The cables from a robot's cabinet and its air line plug into one removable cover on its connector box. The datum is the middle of the seam above it, where a second cover begins.

- Frame under it: 186 mm to each side and 156 mm down, with a gasket. The clear window is 328 mm wide, from 20 to 134 mm down.
- M4 threads in the frame: at 0, ±89.5 and ±179 mm, 10 and 149 mm down, and at ±179 mm, 79.5 mm down.
- A 2 mm gap divides the covers.
- To carry: a motor connector with a 110 × 34 mm body, a 140 × 44 mm flange and four M4 screws on 130 × 32 mm; four round sockets with M20 threads and 24 mm hexagons; one M6 earth screw.
- Plugs are pulled by hand. Water jets, 0 to 55 °C.
- 1,500 a year.

The cover is flat and full of openings, which suits laser cutting from 2 mm DC01 sheet. Its edges are broken by 0.3 mm because hands meet them, and it is powder coated, except for a masked circle of 14 mm round the earth hole on the inner face, where the earth screw's nut must bear on bare steel.

- It measures 372 × 155 mm and starts 1 mm below the datum, half the gap.
- Twelve 4.5 mm holes match the frame's threads. No two neighbours are more than 90 mm apart, so the thin sheet presses the gasket evenly.
- The motor connector is the largest, so it sits low on one side, centred 85 mm out and 90 mm down. Its flange stays inside the window, and its opening of 112 × 36 mm leaves the body 1 mm all round.
- Two round sockets stand above it with at least 16 mm between hexagons and flange. The other two have the far side to themselves, 50 mm apart, so that fingers reach each plug.
- The round holes are 20.5 mm, the earth hole 6.6 mm.

The model, in build123d:

```python
"""Connector panel, under the seam. The brief's datum lies at y = -20; y points up, and z = 0 is the outer face."""

import math
from collections import namedtuple
from types import SimpleNamespace as Sizes
from build123d import *

EDGE_BREAK = 0.3  # on cut edges that a hand meets
BOX = (340, 320, 144)
BOX_SHEET = 2
PANEL_HEIGHT = 140


def outline(corners):
    """A flat face through corners (x, y) or (x, y, radius)."""
    area = sum(a[0] * b[1] - b[0] * a[1] for a, b in zip(corners, [*corners[1:], corners[0]]))
    with BuildSketch() as sketch:
        Polygon(*[c[:2] for c in (corners if area > 0 else corners[::-1])], align=None)
        for x, y, radius in (c for c in corners if len(c) == 3):
            fillet(sketch.vertices().sort_by_distance((x, y, 0))[0], radius)
    return sketch.sketch


def turned(profile, at=Location()):
    """A body of revolution through (radius, z) or (radius, z, corner radius), about the z axis of at."""
    with BuildPart() as body:
        revolve(Plane.XZ * outline(profile), Axis.Z)
    return body.part.moved(at)


def slab(corners, z0, z1, taper=0, at=Location()):
    """An outline drawn from z0 to z1, narrowing by taper on its way."""
    with BuildPart() as body:
        extrude(Pos(0, 0, z0) * outline(corners), z1 - z0, taper=taper)
    return body.part.moved(at)


def rounded(body, end, radius):
    """Rounds the edges of its lower (0) or upper (-1) end."""
    return body.fillet(radius, body.edges().group_by(Axis.Z)[end])


def oblong(x0, x1, y0, y1, radius=0):
    return [(x, y, radius) if radius else (x, y) for x, y in ((x0, y0), (x1, y0), (x1, y1), (x0, y1))]


Seat = namedtuple("Seat", "places d height hollow fit", defaults=(0, 0))  # a round floor, cleared to height; hollow: open as cast; fit: depth of an H7 wall
Drilling = namedtuple("Drilling", "places d depth thread pitch length reamed", defaults=(0, 0, 0, False))
Flat = namedtuple("Flat", "places d wide long height root", defaults=(0,))  # an oblong floor, cleared to height; d: the cutter, which rounds its corners and its root
Slot = namedtuple("Slot", "places d long depth")  # round-ended, along x
CLEARANCE = {3: 3.4, 4: 4.5, 5: 5.5, 6: 6.6, 8: 9, 10: 11, 12: 13.5, 16: 17.5, 24: 25}
FLIP = Rot(180, 0, 0)
LEAD_IN = 0.8


def spots(points, z=0, down=False, at=Location()):
    return [at * Pos(x, y, z) * (FLIP if down else Location()) for x, y in points]


def grid(wide, high):
    return [(x * wide / 2, y * high / 2) for x in (-1, 1) for y in (-1, 1)]


def cutter(feature):
    r = feature.d / 2
    if isinstance(feature, Slot):
        with BuildPart() as room:
            with BuildSketch(Plane.XY.offset(-feature.depth)):
                SlotOverall(feature.long, feature.d)
            extrude(amount=feature.depth + 2)
        return room.part
    if isinstance(feature, Seat):
        mouth = [(r, feature.fit - LEAD_IN), (r + LEAD_IN, feature.fit), (r + LEAD_IN, feature.height)] if feature.fit else [(r, feature.height)]
        return turned([(0, 0), (r, 0), *mouth, (0, feature.height)])
    if isinstance(feature, Flat):
        room = slab(oblong(-feature.wide / 2, feature.wide / 2, -feature.long / 2, feature.long / 2, r), 0, feature.height)
        return rounded(room, 0, feature.root) if feature.root else room
    mouth = [(r, -feature.length), (feature.thread / 2, -feature.length), (feature.thread / 2, 2)] if feature.thread else [(r, 2)]
    return turned([(0, -feature.depth - r / math.tan(math.radians(59))), (r, -feature.depth), *mouth, (0, 2)])


def machine(features):
    """Cuts seats and holes out of the part that is being built."""
    if features:
        add([tool.moved(place) for feature, tool in zip(features, map(cutter, features)) for place in feature.places], mode=Mode.SUBTRACT)


def point(at, x=0, y=0, z=0):
    return [round(v, 4) for v in (at * Pos(x, y, z)).position]


BOX_FRAME = Sizes(thick=6, out=16, inside=6, bar=40, screw=(4, 12), edge=7)
SEAM = 2
FRAME_X, FRAME_Y, SEAM_AT = BOX[0] / 2 + BOX_FRAME.out, BOX[1] / 2 + BOX_FRAME.out, PANEL_HEIGHT - BOX[1] / 2
LID = 1
PANEL = -1
COVER_STUDS = {LID: (-25, 116), PANEL: (-25, -54)}
MOTOR_SOCKET, MOTOR_SOCKET_SCREWS, MOTOR_SOCKET_AT = (112, 36), grid(130, 32), Pos(85, -110)  # size 24 B heavy-duty housing
ROUND_SOCKETS = {"data": Sizes(at=(-115, -65), name="Signal socket", kind="M23 panel socket, 12 poles, 60 V 8 A", nose=(23, 17)),
                 "probe": Sizes(at=(-115, -115), name="Probe socket", kind="M12 panel socket, 5 poles, A-coded, 60 V 4 A, with cap", nose=(15, 11)),
                 "tool": Sizes(at=(70, -58), name="Tool socket", kind="M16 panel socket IEC 61076-2-106, 5 poles, 60 V 6 A", nose=(16, 13.6)),
                 "air": Sizes(at=(120, -58), name="Air bulkhead", kind="push-in bulkhead fitting 6 mm", nose=(20, 6))}
SOCKET_THREAD = 20


def cover_outline(side):
    seam = SEAM_AT + side * SEAM / 2
    return [(-FRAME_X, seam), (FRAME_X, seam), (FRAME_X, side * FRAME_Y, BOX_FRAME.edge), (-FRAME_X, side * FRAME_Y, BOX_FRAME.edge)]


def cover_screws(side):
    out, rows = FRAME_X - BOX_FRAME.edge, (SEAM_AT + side * BOX_FRAME.bar / 4, side * (FRAME_Y - BOX_FRAME.edge))
    return [*((k * out / 2, y) for y in rows for k in range(-2, 3)), *((x, sum(rows) / 2) for x in (-out, out))]


def window(at, wide, high):
    x, y, _ = point(at)
    return oblong(x - wide / 2, x + wide / 2, y - high / 2, y + high / 2, 3)


side = PANEL

with BuildPart() as cover:
    add(slab(cover_outline(side), 0, BOX_SHEET))
    chamfer(cover.edges().filter_by(Plane.XY), EDGE_BREAK)
    machine([Drilling(spots(cover_screws(side), BOX_SHEET), CLEARANCE[BOX_FRAME.screw[0]], BOX_SHEET), Drilling(spots([COVER_STUDS[side]], BOX_SHEET), CLEARANCE[6], BOX_SHEET)])
    if side == PANEL:
        add(slab(window(MOTOR_SOCKET_AT, *MOTOR_SOCKET), 0, BOX_SHEET), mode=Mode.SUBTRACT)
        machine([Drilling(spots([socket.at for socket in ROUND_SOCKETS.values()], BOX_SHEET), SOCKET_THREAD + 0.5, BOX_SHEET),
                 Drilling(spots(MOTOR_SOCKET_SCREWS, BOX_SHEET, at=MOTOR_SOCKET_AT), CLEARANCE[4], BOX_SHEET)])

result = cover.part
```
